Spray and stones from a rear wheel must be kept out of the middle of a small electric car. A 2 mm aluminium band already arches over the tyre; this part closes the band's inboard side, and one design serves left and right, 120 a year.

From the axle's centre at ride height, the band's inner face stands upright 280 mm ahead, from 90 mm below the axle. It turns through a 248 mm radius to a level crown 273 mm up, which runs from 32 mm ahead to 22 mm behind, and then curves down to the rear with the same radius. A 50 mm axle tube crosses the part's plane at the centre and moves 30 mm up and down. A brake hose crosses about 140 mm ahead of it and moves with it.

The upper edge simply follows the inside of the band, so the plate fits under it and can be welded along the whole curve. The lower edge is the real choice: as low as possible against spray, yet clear of what moves.

Over the axle it runs 105 mm above the centre. The tube's top rises to 25 + 30 = 55 mm, which leaves 50 mm. Ahead, a leg reaches down to the band's foot, with its rear edge 190 mm from the axle so that the hose passes behind it. A 50 mm radius joins leg and web, where a sharp corner would be the first place to crack.

It is laser-cut from 2 mm 5052, which welds well to a band of the same thickness, and is powder-coated after welding. Being flat, it serves either side as it is.

The part in CadQuery (millimetres):

```python
"""Rear liner wall. x runs to the rear from the axle's centre; y runs up from the ground, which lies 225 below that centre at ride height."""

import math
import cadquery as cq

TUBE = 40
HALF = TUBE / 2
FLOOR_Z = 155
LINER_R = 248
LINER_FLAT = {-1: 32, 1: 22}
LINER_T = 2
LINER_TOP = 500
LINER_BOTTOM = FLOOR_Z - HALF
LINER_ROLL = 45
LINER_BACK = -LINER_FLAT[-1] - LINER_R - LINER_T  # along a liner, u runs from its axle toward the near end of the vehicle
LINER_OPENINGS = {-1: [(LINER_FLAT[1], 480, 5), (-50, 480, 20), (-50, 360, 20), (-120, 300, 40), (-120, LINER_BOTTOM, 10)],  # u, z, radius: round what moves
                  1: [(150, 415, 20), (105, 330, 20), (-190, 330, 50), (-190, LINER_BOTTOM, 10)]}
LINER_TIP = (194, 415, 3)


def plate(thickness, corners):
    """A plate through corners (u, v, radius)."""
    part = cq.Workplane("XY").polyline([c[:2] for c in corners]).close().extrude(thickness)
    for u, v, radius in corners:
        if radius:
            corner = cq.selectors.NearestToPointSelector((u, v, thickness / 2))
            part = part.edges("|Z").edges(corner).fillet(radius)
    return part


def polar(length, angle, start=(0, 0)):
    return start[0] + length * math.cos(math.radians(angle)), start[1] + length * math.sin(math.radians(angle))


def liner_wall(*lower_edge):
    """A plate that is welded under the inner edge of a liner, and reaches down to these corners."""
    run, top = LINER_R * math.tan(math.radians(LINER_ROLL / 2)), LINER_TOP - LINER_T
    back, corner = LINER_BACK + LINER_T, (LINER_FLAT[1] + run, top)
    u0, u1 = lower_edge[0][0], lower_edge[-1][0]
    wall = plate(LINER_T, [(back, 0, 0), (back, top, LINER_R), (*corner, LINER_R), (*polar(500, -LINER_ROLL, corner), 0)])
    return wall.intersect(plate(LINER_T, [(u0, LINER_TOP, 0), *lower_edge, (u1, LINER_TOP, 0)]))


result = liner_wall(LINER_TIP, *LINER_OPENINGS[1], (LINER_BACK, LINER_BOTTOM, 0))
```
